We need the curved outer band of the guard over an 800 mm saw blade. Two flat side plates, cut to follow your curve, close its sides; their outer faces are 58 mm apart.

Datum is the blade's centre, x forward and z up in the arm's own frame. The arm swings nose down to cut: in the deepest cut x points 81° below level, and the blade's centre is 121 mm above the road. The band starts above the blade at x = -114, goes round the back and ends below. The front stays open, since the blade comes out that way. Keep at least 25 mm from the blade when it is centred; it can sit up to 10 mm off the band's centre once its belts are tensioned.

At the lower end a rubber splash flap, 58 mm wide, is held by two M6 screws 26 mm apart. The band's end there must lie at x = 33, z = -454, sloping 14° down toward the front, so that it clears the road in the deepest cut. Expect grit, water and loose stones thrown from inside. 120 a year.

The band is one strip of 3 mm S235, 58 mm wide and about 1,540 mm long, laser cut with its holes and then rolled. It needs no tool of its own, and the side plates fit inside its edges and are welded there.

Its inside radius is 429 mm, 29 mm clear of a new blade, and still 19 mm clear with the blade 10 mm off centre. The arc covers about 186°, from the front edge above the blade round to the lower rear.

There it runs on as a straight tail, 142 mm long. The 14° line through the required end point touches the 432 mm outer radius, so arc and tail meet without a kink, and the tail is simply left unrolled. It also gives the flap a flat seat. The two 6.6 mm holes lie 18 mm from the end.

A band that started at x = -114 would leave the blade's front bare: in the deepest cut its front edge would be almost 300 mm above the road, with the running blade open below it. So the arc runs on 35° further at the front, to x = 147. That departs from the start given in the brief, and we ask the lead engineer to move it there. It takes about 266 mm more strip. The edge is 38 mm above the road in the deepest cut, and the blade still comes out forward, parallel to the tail, with 26 mm to spare. In shallower cuts the edge stands higher, about 550 mm above the road as the blade first touches it, so people must still be kept away from the front.

We ask the side plates' designer to run them on with the band, but not straight down from its front edge: there they would cross the arbor and dig up to 56 mm into the road. Their edge should go from the band's front edge to x = 100, z = 130, then straight back to x = -114. That passes 35 mm from the blade's flanges, which are 95 mm in radius, and keeps the added part at least 38 mm above the road.

The part in CadQuery (millimetres):

```python
"""Guard rim. The brief's x and z are drawn as x and y; the band's width runs along z, with the blade's middle at z = 0."""

import math
import cadquery as cq

CLEAR = {3: 3.2, 4: 4.5, 5: 5.5, 6: 6.6, 8: 9, 10: 11, 12: 13.5, 16: 17.5, 20: 20.5}
GUARD_R, GUARD_W, GUARD_T, GUARD_EDGE = 432, 58, 3, 147  # the front edge's x, which covers the blade's front down to 38 over the road in the deepest cut
GUARD_SKIRT = 44
GUARD_TAIL = 14
TAIL_U = GUARD_SKIRT - 10
FLAP_LAP = 36
FLAP_BOLTS = 26


def polar(r, degrees, centre=(0, 0)):
    return (centre[0] + r * math.cos(math.radians(degrees)), centre[1] + r * math.sin(math.radians(degrees)))


RIM_R = GUARD_R - GUARD_T
RIM_START, RIM_END = math.degrees(math.acos(GUARD_EDGE / RIM_R)), 270 - GUARD_TAIL
TAIL_L = (TAIL_U - polar(RIM_R, RIM_END)[0]) / math.cos(math.radians(GUARD_TAIL))


def along_tail(r, run):
    return polar(run, -GUARD_TAIL, polar(r, RIM_END))


rim = (
    cq.Workplane("XY")
    .moveTo(*polar(RIM_R, RIM_START))
    .threePointArc(polar(RIM_R, 180), polar(RIM_R, RIM_END))
    .lineTo(*along_tail(RIM_R, TAIL_L))
    .lineTo(*along_tail(GUARD_R, TAIL_L))
    .lineTo(*polar(GUARD_R, RIM_END))
    .threePointArc(polar(GUARD_R, 180), polar(GUARD_R, RIM_START))
    .close()
    .extrude(GUARD_W / 2, both=True)
)

flap_plane = cq.Plane(
    origin=(*along_tail(RIM_R - 1, TAIL_L - FLAP_LAP / 2), 0),
    xDir=(0, 0, 1),
    normal=(*polar(1, RIM_END), 0),
)
flap_holes = (
    cq.Workplane(flap_plane)
    .pushPoints([(s * FLAP_BOLTS / 2, 0) for s in (-1, 1)])
    .circle(CLEAR[6] / 2)
    .extrude(GUARD_T + 2)
)

result = rim.cut(flap_holes)
```
